After a stator is wound, something has to close each slot's mouth, keep the turns out of the rotor's gap and insulate them from the tooth tips. The winding works on 400 V and may reach 155 °C. Distances are from the motor's axis, along the slot's middle.

The tips' backs lie at 12.9, with a mouth 1.8 wide between them. The flanks are 5.1 apart there and spread by 20° each side. They are lined with 0.2 mm film from 13.1 outwards, and the film stands 3 out of both ends of the 65 mm stack. The piece goes in endwise, past the finished coils. Their heads cross the teeth from 4 beyond the stack, and from 13.4 outwards, measured along the tooth. A film barrier parts the slot's two coils, with its foot on the piece at 13.1. Nine slots in each of 1,200 motors make 10,800 a year.

A flat strip on the bare tooth tips would cover the mouth but leave a straight path round its edges to the iron. Folded into a U, with legs along the flanks to 15.9 inside the lining film, it would lap that film by 3 mm. But it couldn't go in past the finished coils: their heads cross the legs' path from 13.4 outwards along the tooth, where the legs would reach 16.1, so 2.7 mm of each leg would run into them.

So I keep the strip flat and let the lining close the path. I ask the lining's designer for feet, folded in over the tooth tips by 1.65 mm, as far as the mouth's edges, with an inside radius of 0.2 mm. They are put in with the lining, before winding. The strip lies on those feet, from 13.1 to 13.3, and bridges the 1.8 mm mouth. I ask the barrier's designer to move its foot out by 0.2, to 13.3, and the winder to keep the turns in the slots 0.2 further out too. With no legs on the flanks, the coils still have more room than beside a U.

The strip is 4.5 wide, to lie flat between the folds of the feet. Its outer corners are at 13.27 along the tooth, 0.13 short of the coil heads. At 71 mm it ends level with the lining at both ends of the stack.

PPSU film of 0.2 mm takes the heat and costs the coils little room. It is die-cut and stays flat.

Without folds the strip bends easily, so it has to be fed in by short pushes, held close to the coil heads. The strip laps each foot by only 1.3 mm, so a high-voltage test on a varnished stator has to show that this is enough.

CAD program (CadQuery, mm):

```python
"""Slot wedge."""

import cadquery as cq

SHEET_T, SHEETS = 0.5, 130
STACK_L = SHEET_T * SHEETS
SLOT_SHOULDER = 12.9  # the tooth tips' backs
FILM_T, CUFF = 0.2, 3  # liners, wedges and barriers: thickness; liner and wedge stand out of the stack by the cuff
WEDGE_FROM = SLOT_SHOULDER + FILM_T  # it lies on the liner's feet, which cover the tooth tips
WEDGE_W = 4.5  # flat between the folds of the feet, and clear of the coil heads on its way in

film = (
    cq.Workplane("XY", origin=(WEDGE_FROM, 0, -CUFF))  # the slot lies along +x
    .box(FILM_T, WEDGE_W, STACK_L + 2 * CUFF, centered=(False, True, False))
)

result = film
```
